The screen mast of a factory cart is a 40 x 60 mm aluminium box, 3 mm thick, and needs a base by which it can be bolted on and taken off for transport. Taking the box's axis as datum (x to the tail, along its 40 mm side), the steel shelf below has M8 threads at x = −10 and +50, y = ±45, and its cable opening allows a 30 mm passage on the axis. Somebody may lean on the screen with 200 N, 818 mm above the shelf; a cover plate lies 25 mm above the shelf, frame tubes stand 101 mm to either side and 79 mm behind, and 200 are made a year.

The lean puts 200 × 818 = 164 N m into this joint, so the base must be stiff and the bolts well spread. I cut it from 10 mm 6061 by laser and weld the box onto it.

The plate is 90 x 116 mm. When the mast is pulled forward it tips over its front edge, 28 mm ahead of the axis. The rear bolts are 78 mm from that edge and share 164,000 / 78 = 2,100 N. They pull 30 mm behind the box's wall, which bends the plate with 2,100 × 30 / (116 × 10² / 6) = 33 MPa. Pushed back, it bears on its rear edge, 42 mm behind the wall, with 164,000 / 72 = 2,280 N, which gives 50 MPa. Both are modest even for aluminium softened by welding.

With 8 mm cap heads on top, the joint stands 18 mm high and clears the cover plate by 7 mm. A 30 mm hole on the axis lets the cables up into the box.

The model, in CadQuery:

```python
"""Mast foot. x is the cart's: the box's axis, the brief's datum, stands at x = -378, y = 0; z = 0 is the underside, on the shelf."""

import cadquery as cq

CLEAR = {3: 3.4, 4: 4.5, 5: 5.5, 8: 9}  # ISO 273 clearance holes
SIDES = (-1, 1)  # left, right
SKIN = 2
SHELF_FRONT = -406
MAST_FRONT = -400
CORE = (40, 60)
CORE_X, MAST_FOOT_T, MAST_FOOT_X, MAST_FOOT_HALF, CABLE_HOLE = MAST_FRONT + SKIN + CORE[0] / 2, 10, (SHELF_FRONT, -316), 58, 30
MAST_BOLTS = [(x, s * 45) for x in (-388, -328) for s in SIDES]

result = (
    cq.Workplane("XY")
    .center(sum(MAST_FOOT_X) / 2, 0)
    .rect(MAST_FOOT_X[1] - MAST_FOOT_X[0], 2 * MAST_FOOT_HALF)
    .extrude(MAST_FOOT_T)
    .edges("|Z")
    .fillet(8)
    .cut(cq.Workplane("XY").center(CORE_X, 0).circle(CABLE_HOLE / 2).extrude(MAST_FOOT_T))
    .cut(cq.Workplane("XY").pushPoints(MAST_BOLTS).circle(CLEAR[8] / 2).extrude(MAST_FOOT_T))
)
```
